- Job: carries every fixed part of a two-axis pipetting arm and reaches out over a row of tubes. 300 a year.
- Datum: pad's face, x up, y out along the row, z to the front.
- Pad: 4 mm pins at y 46, z 40 and 12; M5 captive screws at y 50, z 68 and y 16.5, z 9. Below x 20 the needle's slide needs the space from y 60 outward.
- Guide rail, 12 x 8 x 277: front face at x 117, z 61; M4 threads at y 17 and 280.
- Drive shaft along y at x 63, z 52: bearing 16 x 5 near the column, its motor at y 0, a bearing plate against y 275.
- Second motor above, axis at y -4, z 52; its belt at x 141 runs to an idler at y 280.
- Circuit board, 80 x 66, behind the arm at x 107, y 80; its two motor drivers need cooling, each through a soft thermal pad 15 x 15 x 3.5.
- Load: 100 N to the rear and 20 N m of twist at the rail's outer end.
- Indoors, up to 40 °C.

Rail, shaft and motors must line up, so one piece holds all their seats. At 300 a year I mill it from 6061 billet and anodise it; a casting mould would not pay.

The column is 158 x 34 x 62 mm, with a window through it for the shaft's coupling. The foot is 6 mm thick and stops at y 57. An 8 mm web, 137 mm high, reaches out to an end wall 12 mm thick. The rail hangs behind ledges in column and wall, its edge against dowels.

Through the two large windows 65 mm of web remains. There the hand's push gives 100 N x 126 mm of bending, 12,600/693 = 18 MPa, and the twist about 19 MPa of shear, shared by strips 14, 33 and 18 mm wide. Where a small port lies between the windows only 44 mm remains, 1 mm of it a sliver that carries next to nothing, and the shear rises to about 32 MPa. 6061-T6 yields near 275 MPa, so the windows can stay.

Four 3 mm bosses hold the board close to the web, which takes the drivers' heat through the pads, squeezed from 3.5 to 3 mm; a gap of air would pass almost none. Inside corners keep radii of 3.2 to 6.5 mm for end mills.

CAD program (build123d, mm):

```python
"""Frame."""

import math
from collections import namedtuple
from build123d import *

X, Y, Z = Vector(1, 0, 0), Vector(0, 1, 0), Vector(0, 0, 1)
LEAD_IN = 0.3  # chamfer of seats, reamed holes and shaft ends
BOND, PRESS = 0.02, 0.02  # play of a bearing that is set in retaining compound; what a dowel's hole is reamed under size
DOWEL = (3, 12)  # ISO 2338
PITCH = {2: 0.4, 2.5: 0.45, 3: 0.5, 4: 0.7, 5: 0.8, 6.35: 0.907, 8: 1.25, 9.5: 1.058}  # 6.35 is 1/4-28 UNF, 9.5 is 3/8-24 UNF
CLEAR = {2: 2.4, 2.5: 2.9, 3: 3.4, 4: 4.5}  # ISO 273 medium
SINK_D = 6
Bore = namedtuple("Bore", "kind at way d depth")  # kind: clear, blind, sink, cone, tap, tap through, port, ream, ream blind, seat


def bores(kind, d, depth, way, *points):
    return [Bore(kind, Vector(p), way, d, depth) for p in points]


DRIVE_Z = 52  # plane of both motors' axes, the spline and all pulleys
SPLINE_X = 63
REACH_RAIL_X, REACH_RAIL_Z = 117, 61  # z: the rail's mounting face, which looks to the front
REACH_BELT_X, REACH_MOTOR_Y, REACH_SPAN = 141, -4, 284
REACH_IDLER_Y = REACH_MOTOR_Y + REACH_SPAN
B688 = (8, 16, 5)
Guide = namedtuple("Guide", "w h pitch block_w block_l steel_l height gap along across deep")
GUIDE_12 = Guide(12, 8, 25, 27, 45.4, 32.4, 13, 3, 20, 20, 3.5)  # the long block bears 38 N m of roll, 36 of pitch or yaw
REACH_RAIL_SCREWS = (17, 280)
MOTOR_HOLES = 31
PLATE_SLOT_X = 24.5
PLATE_SLOTS = [(i * PLATE_SLOT_X, k * MOTOR_HOLES / 2) for i in (-1, 1) for k in (-1, 1)]
SPIGOT_D = 26
COLUMN_H, COLUMN_W, COLUMN_BACK, FRONT = 158, 34, 18, 80
FOOT_T, FOOT_L, FRAME_FILLET = 6, 57, 5.5
TOE_BREAK = 0.3  # the toe's upper edge lies under the web, out of a chamfer mill's reach, and is broken with the outline
SHELF_T, SHELF_OUT, SHELF_BACK = 8, -27, 22
WINDOW_X, WINDOW_Y, WINDOW_R = (8, 84), (5, 28), 6.5
BELT_WAY_R = 6.5
BELT_WAY = [((90, 149), (0, 10), (24, 76)), ((90, 149), (0, 29), (24, REACH_RAIL_Z)), ((103, 149), (0, COLUMN_W), (38, REACH_RAIL_Z))]
WEB_X, WEB_END, WEB_Z, WEB_TAPER_Y = (36, 173), 295, (27, 35), 48
STRIP_X, STRIP_END = 146, 303
RIM_W, RIM_TOP = 4, 40
WEB_WINDOWS = [((50, 69), (154, 266)), ((102, 155), (156, 268))]
WEB_PORTS = [((80, 101), (126, 139)), ((80, 101), (224, 236))]
WEB_WINDOW_R, WEB_PORT_R = 5.5, 3.5
END_X, END_Y, END_TOP = (64, COLUMN_H), (275, 287), 72
LUG_X, LUG_END = (148, COLUMN_H), 300
IDLER_X = (REACH_BELT_X - 5, REACH_BELT_X + 5)
END_WINDOWS = [((103, 131), (WEB_Z[1], REACH_RAIL_Z)), (IDLER_X, (41, 63))]
END_WINDOW_R, END_NOTCH = 3.2, 17
THUMB_AT, THUMB_SEAT = [(50, 68), (sum(WINDOW_Y) / 2, 9)], 8  # the second holds the heel down and lies open behind the column's window
FOOT_PIN_D, FOOT_PIN_Y, FOOT_PINS_Z, FOOT_SLOT = 4.02, 46, (40, 12), 6  # for the analyzer's 4 mm pins: a hole, and a slot that points at it
END_SCREWS = [(74, 61), (93, 43)]
END_DOWELS = [(77, 42), (96, 66)]
RAIL_PIN_X = REACH_RAIL_X + (GUIDE_12.w + DOWEL[0]) / 2
IDLER_SHOULDER = (4, 16)
IDLER_HEAD = (7, 3)
IDLER_STUD = (3, 7)
IDLER_SINK_X = IDLER_X[0] + IDLER_SHOULDER[1] - 0.5
EARTH_AT = (153, 293.5)
TENSION_Y, TENSION_SCREWS_Z = 24, (50, 76)
REACH_SENSOR_X, REACH_SENSOR_Y, SENSOR_EAR = 119, 282, 8
DRIVE_BOARD_AT = (107, 80)
DRIVE_BOARD_HOLES = (72, 58)
BOSS_D = 8
BOSS_H = 3
BOSSES = [(DRIVE_BOARD_AT[0] + i * DRIVE_BOARD_HOLES[0] / 2, DRIVE_BOARD_AT[1] + k * DRIVE_BOARD_HOLES[1] / 2) for i in (-1, 1) for k in (-1, 1)]
CASE_HOLES = (103, 50)
CASE_SCREWS = [(i * CASE_HOLES[0] / 2, k * CASE_HOLES[1] / 2) for i in (-1, 1) for k in (-1, 1)]
TRAY_SCREW_X, TRAY_SCREWS_Y = 152, (137, 283)
RAIL_SCREW_SEAT = REACH_RAIL_Z + 6.5
CLIP_SCREWS = [Vector(x, 24, COLUMN_BACK) for x in (88.5, 117.5)]  # each holds two cables' clips
CHAIN_CLIP_SCREW, LEAD_CLIP_SCREW = Vector(140, 135.5, WEB_Z[0]), Vector(88, 212, WEB_Z[0])
LIFT_PLATE_BORES = bores("tap through", 3, WINDOW_Y[0], Y, *[(SPLINE_X + y, 0, DRIVE_Z + x) for x, y in PLATE_SLOTS])
REACH_PLATE_BORES = bores("tap", 3, 6, -X, *[(COLUMN_H, REACH_MOTOR_Y + y, DRIVE_Z + x) for x, y in PLATE_SLOTS])
TENSION_BORES = bores("tap", 3, 6, -X, *[(COLUMN_H, TENSION_Y, z) for z in TENSION_SCREWS_Z])
END_BORES = bores("clear", CLEAR[3], END_Y[1] - END_Y[0], -Y, *[(x, END_Y[1], z) for x, z in END_SCREWS])
FRAME_BORES = [
    *LIFT_PLATE_BORES, *REACH_PLATE_BORES, *TENSION_BORES, *END_BORES,
    *bores("seat", SPIGOT_D, WINDOW_Y[0] + 0.5, Y, (SPLINE_X, 0, DRIVE_Z)),
    *bores("clear", 14, COLUMN_W - WINDOW_Y[1], Y, (SPLINE_X, WINDOW_Y[1], DRIVE_Z)),
    *bores("seat", B688[1] + BOND, B688[2], Y, (SPLINE_X, WINDOW_Y[1], DRIVE_Z)),
    *bores("sink", 20, 12, -X, (COLUMN_H, REACH_MOTOR_Y, DRIVE_Z)),
    *bores("sink", IDLER_HEAD[0] + 1, COLUMN_H - IDLER_SINK_X, -X, (COLUMN_H, REACH_IDLER_Y, DRIVE_Z)),
    *bores("ream", IDLER_SHOULDER[0] + BOND, IDLER_SINK_X - IDLER_X[1], -X, (IDLER_SINK_X, REACH_IDLER_Y, DRIVE_Z)),
    *bores("tap through", IDLER_STUD[0], IDLER_X[0] - END_WINDOWS[0][0][1], -X, (IDLER_X[0], REACH_IDLER_Y, DRIVE_Z)),
    *bores("ream", DOWEL[0] - PRESS, END_Y[1] - END_Y[0], -Y, *[(x, END_Y[1], z) for x, z in END_DOWELS]),
    *bores("ream", THUMB_SEAT - PRESS, FOOT_T, X, *[(0, y, z) for y, z in THUMB_AT]),
    *bores("ream", FOOT_PIN_D, FOOT_T, X, (0, FOOT_PIN_Y, FOOT_PINS_Z[0])),
    *[b for y, top in zip(REACH_RAIL_SCREWS, (FRONT, END_TOP)) for b in (
        *bores("clear", CLEAR[4], top - REACH_RAIL_Z, -Z, (REACH_RAIL_X, y, top)),
        *bores("sink", 8, top - RAIL_SCREW_SEAT, -Z, (REACH_RAIL_X, y, top)),
        *bores("ream", DOWEL[0] - PRESS, top - REACH_RAIL_Z, -Z, (RAIL_PIN_X, y, top)))],
    *bores("tap", 3, 7, -Z, (*EARTH_AT, END_TOP)),
    *bores("tap", 4, 5.7, Z, CHAIN_CLIP_SCREW, LEAD_CLIP_SCREW),
    *bores("tap", 4, 7.2, Z, CLIP_SCREWS[0]),
    *bores("tap through", 4, BELT_WAY[1][2][0] - COLUMN_BACK, Z, CLIP_SCREWS[1]),
    *bores("tap", 3, 5.3, Z, *[(x, y, WEB_Z[0] - BOSS_H) for x, y in BOSSES]),
    *bores("tap", 3, 4.8, Z, *[(DRIVE_BOARD_AT[0] + x, DRIVE_BOARD_AT[1] + y, WEB_Z[0]) for x, y in CASE_SCREWS], *[(TRAY_SCREW_X, y, WEB_Z[0]) for y in TRAY_SCREWS_Y]),
    *bores("tap through", 3, WEB_Z[1] - WEB_Z[0], Z, (REACH_SENSOR_X, REACH_SENSOR_Y + SENSOR_EAR, WEB_Z[0])),
]
BUMPER_OUT = 1
CARRIAGE_AT = Vector(SPLINE_X, COLUMN_W + BUMPER_OUT, DRIVE_Z)
SEAT_BACK = -9.5
BLOCK_AT = Vector(REACH_RAIL_X - SPLINE_X, 30, REACH_RAIL_Z - GUIDE_12.height - DRIVE_Z)
REACH_CLAMP_AT = Vector(REACH_BELT_X - SPLINE_X, 31, -6.75)
REACH_CLAMP_PITCH = 12
BLOCK_SCREWS = [(BLOCK_AT.X + i * GUIDE_12.across / 2, BLOCK_AT.Y + k * GUIDE_12.along / 2, SEAT_BACK) for i in (-1, 1) for k in (-1, 1)]
REACH_CLAMP_SCREWS = [(REACH_CLAMP_AT.X + i * REACH_CLAMP_PITCH / 2, REACH_CLAMP_AT.Y, SEAT_BACK) for i in (-1, 1)]
FRAME_BORES += bores("clear", SINK_D, WEB_Z[1] - WEB_Z[0], Z, *[(CARRIAGE_AT.X + x, CARRIAGE_AT.Y + y, WEB_Z[0]) for x, y, _ in BLOCK_SCREWS + REACH_CLAMP_SCREWS])  # for the key
PORT_DEPTH = 6.4


def span(x, y, z, r=0, about=Axis.Z, mode=Mode.ADD):
    """A box between limits; r rounds its edges that run along one axis."""
    with BuildPart() as box:
        with Locations(tuple(sum(limits) / 2 for limits in (x, y, z))):
            Box(*(abs(b - a) for a, b in (x, y, z)))
        if r:
            fillet(box.edges().filter_by(about), r)
    add(box.part, mode=mode)


def rod(at, way, d, length, mode=Mode.ADD):
    """A cylinder from a point along a direction."""
    with Locations(Plane(at, z_dir=way).location):
        Cylinder(d / 2, length, align=(Align.CENTER, Align.CENTER, Align.MIN), mode=mode)


def taper(at, way, d, d_end, length):
    """A conical cut from a point along a direction."""
    with Locations(Plane(at, z_dir=way).location):
        Cone(d / 2, d_end / 2, length, align=(Align.CENTER, Align.CENTER, Align.MIN), mode=Mode.SUBTRACT)


def cove(corner, ways, z, r=FRAME_FILLET):
    """The round that an end mill leaves in an upright inside corner, which opens along these ways of x and y."""
    x, y = (c + way * r for c, way in zip(corner, ways))
    with BuildPart() as fill:
        span((corner[0], x), (corner[1], y), z)
        rod((x, y, z[0]), Z, 2 * r, z[1] - z[0], Mode.SUBTRACT)
    add(fill.part)


def tap_drill(d):
    return round((d - PITCH[d]) * 20) / 20


def ream_drill(d):
    return round((d - 0.17) * 20) / 20


def pilot(bore):
    """Diameter and depth of the drilled hole behind a blind one."""
    if bore.kind == "tap":
        return tap_drill(bore.d), bore.depth + 2 * PITCH[bore.d]
    if bore.kind == "ream blind":
        return ream_drill(bore.d), bore.depth + 0.5
    return bore.d, bore.depth


def drill(listed):
    """Cuts a piece's holes. Blind ones end in the point of a 140 degree drill."""
    point = math.tan(math.radians(20)) / 2
    for b in listed:
        if b.kind == "cone":
            taper(b.at, b.way, b.d, 0, b.d / 2)
            continue
        rod(b.at, b.way, b.d, b.depth, Mode.SUBTRACT)
        if b.kind == "port":
            rod(b.at, b.way, tap_drill(b.d), PORT_DEPTH, Mode.SUBTRACT)
        if b.kind in ("tap", "blind", "ream blind"):
            d, depth = pilot(b)
            rod(b.at, b.way, d, depth, Mode.SUBTRACT)
            taper(b.at + b.way * depth, b.way, d, 0, d * point)
        if b.kind in ("seat", "ream", "ream blind"):
            taper(b.at, b.way, b.d + 2 * LEAD_IN, b.d, LEAD_IN)


with BuildPart() as frame:
    # foot, column and motor shelf
    span((0, FOOT_T), (0, FOOT_L), (0, FRONT))
    with BuildSketch(Plane.XY.offset(COLUMN_BACK)) as plan:
        Rectangle(COLUMN_H, COLUMN_W, align=Align.MIN)
        Rectangle(FOOT_T, FOOT_L, align=Align.MIN)
        fillet(plan.vertices().sort_by_distance((FOOT_T, COLUMN_W))[0], FRAME_FILLET)
    extrude(amount=FRONT - COLUMN_BACK)
    chamfer(frame.edges().filter_by(Axis.Z).sort_by_distance((FOOT_T, FOOT_L, FRONT / 2))[0], TOE_BREAK)
    span((COLUMN_H - SHELF_T, COLUMN_H), (SHELF_OUT, 0), (SHELF_BACK, FRONT))
    # cantilever web with the rim along its lower edge
    with BuildSketch(Plane.XY.offset(WEB_Z[0])) as web:
        Polygon((FOOT_T, 1), (COLUMN_H, 1), (COLUMN_H, COLUMN_W), (WEB_X[1], WEB_TAPER_Y), (WEB_X[1], STRIP_END), (STRIP_X, STRIP_END), (STRIP_X - STRIP_END + WEB_END, WEB_END),
                (WEB_X[0], WEB_END), (WEB_X[0], COLUMN_W), (FOOT_T, COLUMN_W), align=None)
        fillet([web.vertices().sort_by_distance(p)[0] for p in ((WEB_X[0], COLUMN_W), (COLUMN_H, COLUMN_W), (STRIP_X - STRIP_END + WEB_END, WEB_END))], FRAME_FILLET)
        fillet([web.vertices().sort_by_distance(p)[0] for p in ((WEB_X[1], STRIP_END), (WEB_X[0], WEB_END))], 2)
    extrude(amount=WEB_Z[1] - WEB_Z[0])
    with BuildSketch(Plane.XY.offset(WEB_Z[1])):
        add(web.sketch_local)
        with Locations((FOOT_T, COLUMN_W)):
            Rectangle(WEB_X[0] + RIM_W - FOOT_T, END_Y[1] - COLUMN_W, align=Align.MIN, mode=Mode.INTERSECT)
    extrude(amount=RIM_TOP - WEB_Z[1])
    cove((WEB_X[0] + RIM_W, COLUMN_W), (1, 1), (WEB_Z[1], RIM_TOP))
    span(END_X, END_Y, (WEB_Z[1], END_TOP))
    span(LUG_X, (END_Y[1], LUG_END), (WEB_Z[1], END_TOP))
    cove((LUG_X[0], END_Y[1]), (-1, 1), (WEB_Z[1], END_TOP))
    for x, y in BOSSES:
        rod((x, y, WEB_Z[0]), -Z, BOSS_D, BOSS_H)
    # windows
    span(WINDOW_X, WINDOW_Y, (0, FRONT), WINDOW_R, mode=Mode.SUBTRACT)
    for x, y, z in BELT_WAY:
        span(x, y, z, BELT_WAY_R, Axis.Y, Mode.SUBTRACT)
    for windows, r in ((WEB_WINDOWS, WEB_WINDOW_R), (WEB_PORTS, WEB_PORT_R)):
        for x, y in windows:
            span(x, y, WEB_Z, r, mode=Mode.SUBTRACT)
    for x, z in END_WINDOWS:
        span(x, (END_Y[0], LUG_END), z, END_WINDOW_R, Axis.Y, Mode.SUBTRACT)
    rod((SPLINE_X, END_Y[0], DRIVE_Z), Y, END_NOTCH, END_Y[1] - END_Y[0], Mode.SUBTRACT)
    with BuildSketch(Plane.YZ):
        with Locations((FOOT_PIN_Y, FOOT_PINS_Z[1])):
            SlotOverall(FOOT_SLOT, FOOT_PIN_D, rotation=90)
    extrude(amount=FOOT_T, mode=Mode.SUBTRACT)
    drill(FRAME_BORES)

result = frame.part
```
